- Three copper busbars lie in grooves across an insulating support. This part keeps them down and carries a clear cover above them.
- Datum: the middle of the support's top face, which is 12.7 mm wide and 138.7 long; y runs along it.
- Bars: 20 mm wide at y = 0 and ±35, with tops 0.6 mm below the datum. On each lies a silicone pad, 8 x 18 x 3 mm, to be squeezed by 0.6 mm.
- Slots in the support at y = ±17.5 and ±52.5: 5.6 mm deep, 5.0 wide at the mouth and 4.6 at the floor.
- M5 screws pass through the support at y = ±62.
- The cover's underside is 28 mm up, with M4 screws at y = ±40.
- Room: 9 mm from the centre line, on the side where the bars start to climb.
- A 10 kA fault pushes each bar sideways with 170 N; the grooves take it.
- Between phases, at 400 V: 5.5 mm through air, 6.3 over surfaces.
- Dry indoor board; 2,400 a year.

Clamping, insulating and carrying the cover all fit in one moulding, and 2,400 a year can bear a mould. I use BMC, a glass-filled polyester: it insulates, and as a thermoset it doesn't soften on warm bars.

The body is 14 x 140 x 10 mm and seats directly on the support, so the screws can't crush the pads. Recesses 1.8 mm deep leave each pad 2.4 mm of its 3, which is the 0.6 mm squeeze. They measure 9.6 x 19.6 mm, 1.6 larger than the pad, to let it bulge: silicone keeps its volume, and a pad of 430 mm³ finds about 445 between recess and bar. Recesses only 0.8 larger would leave it about 390, which is 40 too little.

Four ribs, 4 mm thick and 5 deep, enter the support's slots. They lengthen the path through the joint from 15 mm to about 25.

Two 12 mm posts rise 18 mm to the cover. Brass M4 inserts are moulded into their tops and end 17.6 mm above the bars.

A pocket 5 mm deep between the posts thins the section. Outer walls have 1 degree of draft, ribs and recesses 2.

The part in CadQuery (millimetres):

```python
"""Bar clamp. Holds the bars in an end support, with ribs in its slots, and carries the shroud on two posts. Origin: on the support."""

import math
import cadquery as cq

SHEET = 1.5
PLATE = 2
SPACER_H = 12
PAN_Z = SHEET + SPACER_H + PLATE  # upper face of the pan on which the support stands
RISER_H = 27
RISER_Z = PAN_Z + RISER_H
RAIL_H = 7.5
RAIL_Z = RISER_Z + RAIL_H  # front face of the DIN rails that carry the breakers
CONTACT_Z = 20
PHASE_PITCH = 35
PHASES = 3
BAR_T = 5
STRAP_T = 1.5
STRAP_RISE = 16.5
BAR_Z = RAIL_Z + CONTACT_Z - STRAP_T - STRAP_RISE  # upper face of the bars
SUPPORT_L = 140
SUPPORT_T = 14
SUPPORT_SCREW_PITCH = 124
SUPPORT_WALL = 4
SUPPORT_R = 3
GROOVE_DEPTH = 5.6
RIB_W = 4
RIB_H = 5
PAD, PAD_T, PAD_SQUEEZE, PAD_PLAY = (8, 18), 3, 0.6, 1.6  # the clamp seats on the support, and its pads press the bars
SUPPORT_H = BAR_Z - BAR_T + GROOVE_DEPTH - PAN_Z
CLAMP_H, POST_D, POST_H, POST_PITCH = 10, 12, 18, 80
CLAMP_Z = PAN_Z + SUPPORT_H
DRAFT, PIN_DRAFT = 1, 0.5  # on moulded walls; on core pins
CORED_HOLE = 5.8  # for M5
INSERT = {4: (6, 11, 9.5), 6: (10, 12, 10.5)}  # closed, moulded in: outside, long, thread
SIDES = (-1, 1)


def cored(d, length):
    """Radii at the root and the tip of a core pin, and its length; d is the diameter at the tip."""
    return d / 2 + length * math.tan(math.radians(PIN_DRAFT)), d / 2, length


POST_TOPS = [(0, s * POST_PITCH / 2, CLAMP_H + POST_H) for s in SIDES]


def make_insert(d):
    """Knurled, with a neck that the plastic fills. Origin: its open face."""
    outside, length, _ = INSERT[d]
    neck = (
        cq.Workplane("XY")
        .workplane(offset=-length / 2)
        .circle(outside)
        .circle(outside / 2 - 0.4)
        .extrude(1, both=True)
    )
    return cq.Workplane("XY").circle(outside / 2).extrude(-length).cut(neck)


def drafted_block(width, length, radius, height, draft):
    """Block with rounded corners that narrows away from the XY plane."""
    return (
        cq.Workplane("XY")
        .sketch()
        .rect(width, length)
        .vertices()
        .fillet(radius)
        .finalize()
        .extrude(height, taper=draft)
    )


rib = drafted_block(SUPPORT_T - 1, RIB_W, 1, -RIB_H, 2 * DRAFT).val()
ribs = (
    cq.Workplane("XY")
    .rarray(1, PHASE_PITCH, 1, PHASES + 1)
    .eachpoint(lambda loc: rib.moved(loc))
)

# seats for the pads, with some room to bulge
seat = drafted_block(
    PAD[0] + PAD_PLAY,
    PAD[1] + PAD_PLAY,
    1,
    BAR_Z + PAD_T - PAD_SQUEEZE - CLAMP_Z,
    2 * DRAFT,
).val()
seats = (
    cq.Workplane("XY")
    .rarray(1, PHASE_PITCH, 1, PHASES)
    .eachpoint(lambda loc: seat.moved(loc))
)

pocket = (
    drafted_block(
        SUPPORT_T - 2 * SUPPORT_WALL,
        POST_PITCH - POST_D - SUPPORT_WALL,
        2,
        -CLAMP_H / 2,
        2 * DRAFT,
    )
    .faces("<Z")
    .edges()
    .fillet(1)
    .translate((0, 0, CLAMP_H))
)

posts = (
    cq.Workplane("XY")
    .workplane(offset=CLAMP_H)
    .rarray(1, POST_PITCH, 1, 2)
    .circle(POST_D / 2)
    .extrude(POST_H, taper=DRAFT)
)

# the inserts are moulded in
moulded_in = (
    cq.Workplane("XY")
    .pushPoints(POST_TOPS)
    .eachpoint(lambda loc: make_insert(4).val().moved(loc))
)

pin = cq.Solid.makeCone(*cored(CORED_HOLE, CLAMP_H))
screw_holes = (
    cq.Workplane("XY")
    .rarray(1, SUPPORT_SCREW_PITCH, 1, 2)
    .eachpoint(lambda loc: pin.moved(loc))
)

clamp = (
    drafted_block(SUPPORT_T, SUPPORT_L, SUPPORT_R, CLAMP_H, DRAFT)
    .union(ribs)
    .cut(seats)
    .cut(pocket)
    .union(posts)
    .cut(moulded_in)
    .cut(screw_holes)
)

result = clamp
```
